Any lifting-axis bracket must fit any of our gantry carriages without matching. This is the bracket's base. Datum: its underside, on the bridge's middle line; x points to the lifting axis.

- Below: a steel carriage plate, front edge at x = 125, with M8 threads at x = ±60, y = -70, 0, 70 and 140. Two 6 m6 dowels stand at (30, -35) and (30, 105); their spacing may differ by 0.05 mm.
- In front: an aluminium upright against x = 197, five M8 at y = 0, ±70 and ±140, 10 mm up.
- Above: 16 mm gussets at y = ±167, M6 from below at x = -40, 60 and 160.
- Sensor screws at (59, -101) and (59, -91) must stay within reach.
- Sensor leads run under the overhang in two clips, M3 from below at (151, 50) and (151, 150), 6 mm deep.
- Two spare holes for M8 screws at x = ±60, y = -140 lie past the carriage's end, which is at y = -115.

The load is 0.77 kN at x = 304, plus 200 N m about y when the bridge accelerates. The drive pushes along y with 1.07 kN. Allow a 20 K temperature swing; 100 a year.

Interchange is the hard part. Two round holes would jam, since the dowel spacing varies by 0.05 mm and aluminium grows 0.03 mm more than steel over 20 K. So one dowel enters a reamed 6 mm hole and the other a slot, 8 x 6.06 mm, pointing at that hole. The slot gives 0.99 mm either way and still stops the floor turning.

The dowels only locate. Eight M8 at an assumed 15 kN and friction 0.15 hold 18 kN, against the drive's 1.07.

The floor is 6061-T6, milled to 268 x 350 x 20 mm. It overhangs the carriage, where 0.77 kN x 179 mm plus 200 N m gives 338 N m and about 15 MPa, even without the gussets. The 20 mm leaves 6 mm of metal each side of the upright's M8 threads.

Screw heads are sunk top and bottom. Two 6.5 mm holes let a key reach the sensor screws. Hole and slot have 0.5 mm lead-ins underneath.

The part in build123d (millimetres):

```python
"""Bracket floor."""

import math
from typing import NamedTuple
from build123d import *

class Thread(NamedTuple):
    pitch: float
    core: float
    clear: float
    head: float
    counterbore: float
    key: float


class Guide(NamedTuple):
    rail_w: float
    rail_h: float
    waist: float
    screw: int
    hole: float
    counterbore: float
    sink: float
    height: float
    gap: float
    block_w: float
    block_l: float
    cap_l: float
    pattern: float
    tapped: float


class Beam(NamedTuple):
    length: float
    width: float
    height: float
    gauge: float
    rail_l: float
    rack_l: float
    stop_x: float
    stop_y: float
    dog_y: float
    lift_in: float
    tail: float  # further length at the +x end
    notches: tuple  # how deep the stops enter the two ends of the plate that rides on the beam
    eyes: tuple  # how far inside these ends the limit sensors look down


M = {3: Thread(0.5, 2.5, 3.4, 5.5, 6.5, 2.5), 4: Thread(0.7, 3.3, 4.5, 7, 8, 3), 5: Thread(0.8, 4.2, 5.5, 8.5, 10, 4),
     6: Thread(1, 5, 6.6, 10, 11, 5), 8: Thread(1.25, 6.8, 9, 13, 14, 6), 10: Thread(1.5, 8.5, 11, 16, 18, 8)}
SPARE_PITCHES, REAMER_SPARE = 3, 2  # in a blind hole the drill goes so far past the tap, and past the reamer
BREAK = 0.5  # chamfer of edges and lead-ins
G25 = Guide(rail_w=23, rail_h=22, waist=16, screw=6, hole=7, counterbore=11, sink=9, height=36, gap=5.5, block_w=48, block_l=58, cap_l=11.5, pattern=35, tapped=9)
TAB_EYE = 12
BRIDGE = Beam(length=2300, width=250, height=150, gauge=192, rail_l=2286, rack_l=2000, stop_x=938, stop_y=-28, dog_y=-59, lift_in=58,
              tail=0, notches=(38, 38), eyes=(6, -TAB_EYE))
CARRIAGE_Y = 120
DOWEL_D = 6
DOWEL_GRIP = 0.02
SLOT_PLAY = 0.06
PLATE_T = 15
CLAMP_X = 30
CLAMP_Y = 64
BAR_Y = -92
BAR_SCREW_X = 40
CARRIAGE_L, CARRIAGE_BLOCKS, CARRIAGE_DRIVE = 440, (-176, -58, 58, 176), 135
BRACKET_Y, BRACKET_W, BRACKET_T = 15, 350, 20
FLOOR_FROM = -71
UPRIGHT_X = 197
GUSSET_T = 16
FLOOR_ROW, FLOOR_PITCH = 60, 70
FLOOR_DOWEL_X, FLOOR_SLOT_Y, FLOOR_HOLE_Y = 30, -35, 105  # a reamed hole places the floor on one dowel, a slot clocks it on the other
FLOOR_DOWELS = [(FLOOR_DOWEL_X, FLOOR_SLOT_Y), (FLOOR_DOWEL_X, FLOOR_HOLE_Y)]
FLOOR_SLOT_L, FLOOR_SLOT_W = 8, DOWEL_D + SLOT_PLAY
GUSSET_SCREW_X = (-40, 60, 160)
FLAT_SCREWS = (8, 18)
TAB_SCREW_X = -6
TAB_SCREW_Y = 7
CLIP_SCREW = 11
FLOOR_LEAD_X = 140
DOWN = (Align.CENTER, Align.CENTER, Align.MAX)
WAYS = {"+X": (1, 0, 0), "-X": (-1, 0, 0), "+Y": (0, 1, 0), "-Y": (0, -1, 0), "+Z": (0, 0, 1), "-Z": (0, 0, -1)}


def facing(point, up):
    """A place whose z points along up."""
    return Plane(point, x_dir=(0, 1, 0) if "X" in up else (1, 0, 0), z_dir=WAYS[up]).location


class Holes(NamedTuple):
    """Holes in the face that looks along up at that level; spots are the other two coordinates. For screws, size is the thread."""

    what: str
    kind: str  # tapped, clear, drilled or reamed
    size: float
    up: str
    level: float
    depth: float
    spots: list
    sink: float = 0
    blind: bool = False

    @property
    def d(self):
        return M[self.size].clear if self.kind == "clear" else self.size

    @property
    def core(self):
        """The drill for these holes."""
        return M[self.size].core if self.kind == "tapped" else round(self.d - 0.2, 1) if self.kind == "reamed" else self.d

    @property
    def spare(self):
        """How far that drill goes past the depth of a blind hole."""
        return SPARE_PITCHES * M[self.size].pitch if self.kind == "tapped" else REAMER_SPARE if self.kind == "reamed" else 0

    @property
    def points(self):
        k = "XYZ".index(self.up[1])
        return [(*spot[:k], self.level, *spot[k:]) for spot in self.spots]

    def seats(self, frame=Location(), lift=0):
        """Where the screws' heads bear."""
        return [frame * facing(point, self.up) * Pos(0, 0, lift - self.sink) for point in self.points]


def grid(xs, ys):
    return [(x, y) for x in xs for y in ys]


def pair(half, middle=0):
    return (middle - half, middle + half)


def row(count, pitch, middle=0):
    return [middle + (k - (count - 1) / 2) * pitch for k in range(count)]


def block_spots(guide, centres):
    return [spot for x, y in centres for spot in grid(pair(guide.pattern / 2, x), pair(guide.pattern / 2, y))]


def by_name(*patterns):
    return {pattern.what: pattern for pattern in patterns}


def rider_holes(beam, blocks, drive, eye, end):
    """Holes of a plate that rides on a beam, here the carriage plate. The eye is that of the flat sensor."""
    return [Holes("blocks", "clear", G25.screw, "+Z", PLATE_T, PLATE_T, block_spots(G25, grid(blocks, pair(beam.gauge / 2))), 6.5),
            Holes("gearbox plate", "tapped", 8, "+Z", PLATE_T, PLATE_T, grid(pair(CLAMP_X, drive), pair(CLAMP_Y))),
            Holes("push bar", "tapped", 6, "+Z", PLATE_T, PLATE_T, grid(pair(BAR_SCREW_X, drive), [BAR_Y])),
            Holes("sensor", "clear", 3, "+Z", PLATE_T, PLATE_T, [(eye + x, beam.dog_y) for x in FLAT_SCREWS], 5.5),
            Holes("sensor tab", "tapped", 4, "-Z", 0, 8, grid([end + TAB_SCREW_X], pair(TAB_SCREW_Y, beam.dog_y)), blind=True)]


def clip_holes(what, up, level, clips):
    spots = [(x + round(CLIP_SCREW * math.cos(math.radians(a))), y + round(CLIP_SCREW * math.sin(math.radians(a)))) for x, y, a in clips]
    return Holes(what, "tapped", 3, up, level, 6, spots, blind=True)


CARRIAGE_SENSOR = BRIDGE.eyes[0] - CARRIAGE_L / 2
FLOOR_CLIPS = [(FLOOR_LEAD_X, y, 0) for y in (50, 150)]
FLOOR_BOLTS = grid(pair(FLOOR_ROW), row(5, FLOOR_PITCH)[1:])
GUSSET_Y = pair((BRACKET_W - GUSSET_T) / 2)
CARRIAGE_HOLES = by_name(
    *rider_holes(BRIDGE, CARRIAGE_BLOCKS, CARRIAGE_DRIVE, CARRIAGE_SENSOR, CARRIAGE_L / 2),
    Holes("bracket", "tapped", 8, "+Z", PLATE_T, PLATE_T, [(y + BRACKET_Y - CARRIAGE_Y, -x) for x, y in FLOOR_BOLTS]),
    Holes("dowels", "reamed", DOWEL_D - DOWEL_GRIP, "+Z", PLATE_T, PLATE_T, [(y + BRACKET_Y - CARRIAGE_Y, -x) for x, y in FLOOR_DOWELS]),
    Holes("chain driver", "tapped", 6, "+Z", PLATE_T, PLATE_T, grid((-174, -106, -22, 22), [BRIDGE.width / 2 - 8])))
FLOOR_HOLES = by_name(
    Holes("carriage", "clear", 8, "+Z", BRACKET_T, BRACKET_T, FLOOR_BOLTS, 9),
    Holes("spare fixing", "clear", 8, "+Z", BRACKET_T, BRACKET_T, grid(pair(FLOOR_ROW), [-2 * FLOOR_PITCH]), 9),
    Holes("dowels", "reamed", DOWEL_D, "+Z", BRACKET_T, BRACKET_T, [(FLOOR_DOWEL_X, FLOOR_HOLE_Y)]),
    Holes("sensor screws", "drilled", M[3].counterbore, "+Z", BRACKET_T, BRACKET_T, [(-y, x + CARRIAGE_Y - BRACKET_Y) for x, y in CARRIAGE_HOLES["sensor"].spots]),
    clip_holes("lead clips", "-Z", 0, FLOOR_CLIPS),
    Holes("gussets", "clear", 6, "-Z", 0, BRACKET_T, grid(GUSSET_SCREW_X, GUSSET_Y), 6.5),
    Holes("upright", "tapped", 8, "+X", UPRIGHT_X, 17, grid(row(5, FLOOR_PITCH), [BRACKET_T / 2]), blind=True))


def drill(patterns):
    """Cuts these holes into the part that is being built."""
    for holes in patterns.values():
        with Locations(*holes.seats(lift=holes.sink)):
            Cylinder(holes.d / 2, holes.depth, align=DOWN, mode=Mode.SUBTRACT)
            if holes.sink:
                Cylinder(M[holes.size].counterbore / 2, holes.sink, align=DOWN, mode=Mode.SUBTRACT)
            if holes.blind and holes.spare:
                Cylinder(holes.core / 2, holes.depth + holes.spare, align=DOWN, mode=Mode.SUBTRACT)


def block(xs, ys, zs, mode=Mode.ADD):
    with Locations((xs[0], ys[0], zs[0])):
        Box(xs[1] - xs[0], ys[1] - ys[0], zs[1] - zs[0], align=Align.MIN, mode=mode)


def rim(builder, d, z):
    """The round edge of that diameter at that height."""
    return builder.edges().filter_by(GeomType.CIRCLE).filter_by(lambda e: abs(e.radius - d / 2) < 1e-6 and abs(e.arc_center.Z - z) < 1e-6)


with BuildPart() as floor:
    block((FLOOR_FROM, UPRIGHT_X), pair(BRACKET_W / 2), (0, BRACKET_T))
    drill(FLOOR_HOLES)
    with BuildSketch():
        with Locations((FLOOR_DOWEL_X, FLOOR_SLOT_Y)):
            SlotOverall(FLOOR_SLOT_L, FLOOR_SLOT_W, rotation=90)
    extrude(amount=BRACKET_T, mode=Mode.SUBTRACT)
    chamfer(floor.edges(Select.LAST).group_by(Axis.Z)[0] + rim(floor, DOWEL_D, 0), BREAK)  # the dowels enter from below

result = floor.part
```
